Design the cover for the electrics opening in the side of a benchtop coating tester; 60 are needed a year. The opening is 316 mm wide and 116 high, and all positions here are from its centre. The wall has M4 threads at (0, 66), (±150, 66) and (±166, −32). Behind the opening a drawer of about 6 kg ends in a flange, flush with the wall's outside, with M4 threads at (±100, −32); the cover must keep the drawer from sliding out. The wall's lower edge is at −70, and a stop button begins 190 to the left. There are mains voltages inside, so opening must need a tool. The outside is wiped with solvent.

The cover closes a hole and ties a drawer to the wall, and both lie in one plane. A flat piece of 1.5 mm stainless sheet does this without a fold. Laser cutting gives outline and holes in one step, and the bare steel stands solvent.

It measures 346 × 141 mm. It laps the opening by 15 mm at the sides and top, which leaves 7 mm from the centre of each wall screw to the edge. Below it laps by 10 mm, so that it ends 2 mm above the wall's lower edge.

Five 4.5 mm holes take the wall's screws, and two more take the drawer's. The drawer therefore pulls on the sheet only 66 mm from the nearest side screws, at the same height. The corners have a 7 mm radius, because hands pass them.

The model, in FreeCAD:

```python
"""Service hatch.

The opening's centre is at y = 295, z = 132. The wall's outside is x = 0, and X points out of it;
seen from outside, Y points right and Z up.
"""

import FreeCAD as App
import Part
from FreeCAD import Vector

CLEAR = {2: 2.4, 3: 3.4, 4: 4.5, 5: 5.5, 6: 6.6, 8: 9.0}


def grid(us, vs):
    return [(u, v) for u in us for v in vs]


def spaced(count, pitch, centre=0):
    return [centre + pitch * (k - (count - 1) / 2) for k in range(count)]


def pair(half, centre=0):
    return [centre - half, centre + half]


UNDERSIDE = 62
SKIN = 1.5
HATCH_AT, HATCH, HATCH_LAP = (295, 132), (316, 116), 15  # the electrics draw out through a hatch in the right side
HATCH_HOLES = grid(spaced(3, 150, HATCH_AT[0]), [HATCH_AT[1] + HATCH[1] / 2 + 8]) + grid(pair(HATCH[0] / 2 + 8, HATCH_AT[0]), [100])
PANEL_HOLES = grid(pair(100, HATCH_AT[0]), [100])
RIGHT = Vector(1, 0, 0)


def make_service_hatch():
    z0, z1 = UNDERSIDE + 2, HATCH_AT[1] + HATCH[1] / 2 + HATCH_LAP
    width = HATCH[0] + 2 * HATCH_LAP
    plate = Part.makeBox(SKIN, width, z1 - z0, Vector(0, HATCH_AT[0] - width / 2, z0))
    corners = [e for e in plate.Edges if abs(e.Length - SKIN) < 1e-6]
    plate = plate.makeFillet(7, corners)
    holes = [Part.makeCylinder(CLEAR[4] / 2, SKIN, Vector(0, y, z), RIGHT) for y, z in HATCH_HOLES + PANEL_HOLES]
    return plate.cut(holes)


result = make_service_hatch()
Part.show(result)
```
